A steel band runs round a pulley at each end of a gantry beam. This part is the pulley's upright, non-turning axle, and it also transmits the band's tensioning force.

Heights are from the pulley's middle.
- Bearings: two 6001, 12 mm bore, centred at +21 and −21.
- Bracket: a U-shaped fork with outer faces at +35 and −35. Each 4 mm leg has a slot 12.2 mm wide and 28 mm long, in which the axle slides outward.
- Tensioning: two M5 x 50 screws at +43 and −43, parallel to the slots. They turn in the axle and push against the bracket's base.
- Band pull on the axle: up to 1,000 N.
- The axle goes in from above and must not drop through.
- Dust and occasional spatter. 120 a year.

The screws push outside the fork while the band pulls inside it, so the pin bends between them. Each half carries 500 N over 43 − 21 = 22 mm, or 11 N m. A 12 mm shank has 170 mm³, which gives 65 MPa, well within free-cutting steel.

The shank is 11.98 mm, so the bearings and the slots slide along it. Above +35 mm it grows to a 17 mm collar. The collar rests on the fork's upper leg and keeps the pin from falling through the 12.2 mm slot.

Both ends run to 51 mm, 8 mm past the screws' axes. An M5 thread goes right across the pin at each height and leaves 3.5 mm of steel at each side of it in the shank.

Every surface is round, so the pin is turned from bar with tailstock support, then cross-drilled and tapped. Zinc plating keeps rust off.

CAD program (build123d, mm):

```python
"""Pulley pin."""

from build123d import *

UP = (0, 0, 1)
RIGHT = (1, 0, 0)
SIDES = (-1, 1)
SLIP = 0.02  # comes off a shaft that is pushed into its bore
LEAD_IN = 0.5
PULLEY_BEARING = (12, 28, 8)
FORK_H = 70
TENSION_Z = 43


def rods(d, length, points, way=UP, mode=Mode.ADD):
    """A cylinder from each point."""
    with Locations(*[Plane(Vector(*p), z_dir=way) for p in points]):
        Cylinder(d / 2, length, align=(Align.CENTER, Align.CENTER, Align.MIN), mode=mode)


def holes(d, depth, points, way=UP):
    rods(d, depth, points, way, Mode.SUBTRACT)


def outline(corners, plane=Plane.XY):
    """A polygon; a third number rounds its corner."""
    area = sum(a[0] * b[1] - a[1] * b[0] for a, b in zip(corners, [*corners[1:], corners[0]]))
    with BuildSketch(plane) as shape:
        Polygon(*[c[:2] for c in (corners if area > 0 else corners[::-1])], align=None)
        for u, v, r in (c for c in corners if len(c) == 3):
            fillet(shape.vertices().sort_by_distance((u, v, 0))[0], r)
    return shape.sketch


def turned(profile, mode=Mode.ADD):
    """Revolves (radius, height) corners about z."""
    revolve(outline(profile, Plane.XZ), Axis.Z, mode=mode)


r, end, collar = (PULLEY_BEARING[0] - SLIP) / 2, TENSION_Z + 8, FORK_H / 2
with BuildPart() as pin:
    turned([(0, -end), (r - LEAD_IN, -end), (r, LEAD_IN - end), (r, collar), (8.5, collar), (8.5, end - LEAD_IN), (8, end), (0, end)])
    holes(5, 20, [(-10, 0, b * TENSION_Z) for b in SIDES], RIGHT)

result = pin.part
```
